- A soft contact edge runs round the nose of a service robot and is glued to this part, which must back it firmly enough for it to switch.
- Datum: centre of the base; nose toward -y, left toward +x; underside of the steel floor plate z = 0.
- Back of the contact edge, left half: an arc from (0, -376) to (225.6, -318.4), straight to (246, -248.8), then along x = 246 to y = -82. It reaches 26 below the plate; a notch in the nose leaves 17 as far as x = 35, and slopes out to the full 26 at x = 45.
- Fixing points in the plate: M4 threads at (60, -366) and (180, -334); clearance holes for M4 at (238, -192) and (238, -148), with threads above the plate.
- A castor wheel sweeps a 40 radius round (182, -278) at this height.
- Push: up to 250 N anywhere.
- 30 needed yearly.

This is a long curved rail that follows a given line, and only 30 are needed. I print it in PA12 powder, which needs no tool for the curve, and leave it unpainted.

It backs the contact edge over the full 26 mm of height. It is about 12 mm thick, and 10 at the front corner, where about 2.5 mm remains to the castor's sweep. The worst push is at the free end on the middle line, 60 mm from the first screw: 250 N bends the rail there with 15 N m. The screw's well leaves a section modulus of about 490 mm³, so that is 30 MPa, about two thirds of what the nylon bears.

The screws come from below. Their heads sink into 7.6 mm wells and bear on 4 mm of nylon, clear of the floor. Round the two side screws the rail swells into 13 mm bosses, because those holes lie toward its inner face.

The model, in CadQuery:

```python
"""Bumper carrier front left. z = 0 is the ground here; the floor plate's underside lies at z = 70.
The carrier's two side screws pass the plate and also hold the side rail that lies on it."""

import cadquery as cq

WHEEL_Y = 28
SEAM = 0.4
NOSE, CORNER, START = -380, (228, -322), (250, -250)
TRIM_R = 108
SILL_Z = 44
FAR = 600
CLEAR = {4: 4.5}
CHASSIS_Z = 70
RAIL_X = (233, 247)
RAIL_Y = -170
RAIL_SCREWS = 22
CARRIER, CARRIER_SCREWS = (4, 16), [(60, -366), (180, -334)]  # the rail behind the contact edges: its faces, in from the hull's; its screws beside those of the side rails
RAIL_FLOOR_SCREWS = [(sum(RAIL_X) / 2 - 2, RAIL_Y + s * RAIL_SCREWS) for s in (1, -1)]
LUG_HEAD = 4

high = CHASSIS_Z - SILL_Z
back = WHEEL_Y - (TRIM_R + 2)
holes = RAIL_FLOOR_SCREWS + CARRIER_SCREWS
sill = cq.Workplane("XY", origin=(0, 0, SILL_Z))


def plan(inset=0):
    """The base's outline in front of the wheel, raised from the sill to the chassis."""
    x, y = CORNER[0] - 0.6 * inset, CORNER[1] + 0.9 * inset
    flank = START[0] - inset
    return (
        sill.moveTo(-x, y)
        .threePointArc((0, NOSE + inset), (x, y))
        .lineTo(flank, START[1] + 0.3 * inset)
        .lineTo(flank, back)
        .lineTo(-x, back)
        .close()
        .extrude(high)
    )


left = cq.Workplane("XY").box(FAR - SEAM, FAR + back, FAR, centered=False).translate((SEAM, -FAR, 0))

result = (
    plan(CARRIER[0])
    .cut(plan(CARRIER[1]))
    .intersect(left)
    .union(sill.pushPoints(RAIL_FLOOR_SCREWS).circle(13 / 2).extrude(high))
    .cut(sill.pushPoints(holes).circle(CLEAR[4] / 2).extrude(high))
    .cut(sill.pushPoints(holes).circle(7.6 / 2).extrude(high - LUG_HEAD))
)
```
